A 500 g reel of solder turns on an axle between two uprights on top of a machine. This is the rear upright.

Datum: middle of the stand's top face, x right, y back, z up.
- The stand has 4.5 mm holes at (−22, 18) and (22, 18); M4 screws pass down through them. It ends at y 37.5.
- The reel is 62 in diameter and 58 wide, centred on y 0.
- The axle's centre is at x −2, z 42. Its end journal is 6 mm in diameter and reaches from y 29.2 to 33.2.
- The wire is drawn off to the left with up to 13 N. The axle mustn't climb out.
- A new reel goes in with its axle from the right, without tools.
- 300 a year.

The upright has to carry half a reel, about 3 N, and let the axle in and out by hand. A bent bracket of 1.5 mm steel does this with one bend: a 22 mm foot under two screws, and a wall 63 wide and 76 high. Its inner face is at y 29.5, which leaves the reel 0.5 mm.

The axle enters by a slot from the right, about 8 mm wide, that slopes down at 26 degrees. It ends in a round-bottomed seat 6.4 wide. The axle must rise more than 3 mm before it can move out of the seat. The wire pulls to the left, against the closed side, so feeding can't draw it out.

The slot's corners are rounded so that the axle slides in. Two small holes, 3.5 and 5 mm, are near the top. The bracket is laser-cut, bent, tumbled and coated black.

The part in build123d (millimetres):

```python
"""Rear cheek."""

from build123d import *

Y = Vector(0, 1, 0)
Z = Vector(0, 0, 1)
BOTH = (-1, 1)
CUT = Mode.SUBTRACT
CLEAR = {3: 3.4, 4: 4.5, 5: 5.5, 6: 6.6}  # ISO 273 medium


def grid(dx, dy, z=0):
    return [Vector(i * dx / 2, j * dy / 2, z) for i in BOTH for j in BOTH]


def on(at, way, x=None):
    """The place at a point, with its z along way."""
    return Plane(origin=at, z_dir=way, x_dir=x).location


SHEET = 1.5  # thickness, and inside radius of the bends
CHEEK_W, CHEEK_SPAN, CHEEK_H, CHEEK_FOOT, CHEEK_SCREWS = 63, 62, 76, 22, (44, 36)
AXLE = Vector(-2, 0, 42)
AXLE_D = 6
AXLE_PLAY = 0.2


def peg(d, at, way, length, mode=Mode.ADD):
    with Locations(on(at, way)):
        Cylinder(d / 2, length, align=(Align.CENTER, Align.CENTER, Align.MIN), mode=mode)


def pierce(d, places, way):
    """Round holes through a sheet."""
    with Locations(*[on(at, way) for at in places]):
        Cylinder(d / 2, 5, mode=CUT)


def outline(corners):
    """A face through corners (x, y), or (x, y, radius) where rounded."""
    with BuildSketch() as sketch:
        Polygon(*[corner[:2] for corner in corners], align=None)
        for x, y, *radius in corners:
            if radius:
                fillet(sketch.vertices().sort_by_distance((x, y, 0))[0], radius[0])
    return sketch.sketch


def prism(plane, corners, start, end, mode=Mode.ADD):
    extrude(plane.offset(start) * outline(corners), end - start, dir=plane.z_dir, mode=mode)


def bent(points, t=SHEET):
    """The section of a bent sheet that lies to the left of the points; the inside radius is one thickness."""
    path = [Vector(point) for point in points]
    ways = [(b - a).normalized() for a, b in zip(path, path[1:])]
    near, far = [], []
    for point, before, after in zip(path, ways[:1] + ways, ways + ways[-1:]):
        other = point + Z.cross(before + after) * (t / (1 + before.dot(after)))
        turn = before.cross(after).Z
        radii = ((), ()) if abs(turn) < 1e-6 else ((2 * t,), (t,)) if turn > 0 else ((t,), (2 * t,))
        near.append((point.X, point.Y, *radii[0]))
        far.append((other.X, other.Y, *radii[1]))
    return near + far[::-1]


side = 1

x, y, seat = CHEEK_W / 2, CHEEK_SPAN / 2, AXLE_D / 2 + AXLE_PLAY
low = AXLE.Z + AXLE_PLAY
with BuildPart() as cheek:
    prism(Plane.YZ, bent([(side * (y - CHEEK_FOOT), 0), (side * y, 0), (side * y, CHEEK_H)][::side]), -x, x)
    prism(Plane.XZ, [(-x, 0), (x, 0), (x, 55, 4), (22, 56, 4), (AXLE.X + seat, 46, 1), (AXLE.X + seat, low), (AXLE.X - seat, low), (AXLE.X - seat, 52, 3), (20, 64, 1), (20, CHEEK_H, 2), (-x, CHEEK_H, 3)],
          -y, y, Mode.INTERSECT)
    for d, at in ((2 * seat, (AXLE.X, low)), (3.5, (6 - x, CHEEK_H - 7)), (5, (AXLE.X, CHEEK_H - 6))):
        peg(d, (at[0], -y, at[1]), Y, CHEEK_SPAN, CUT)
    pierce(CLEAR[4], grid(*CHEEK_SCREWS), Z)

result = cheek.part
```
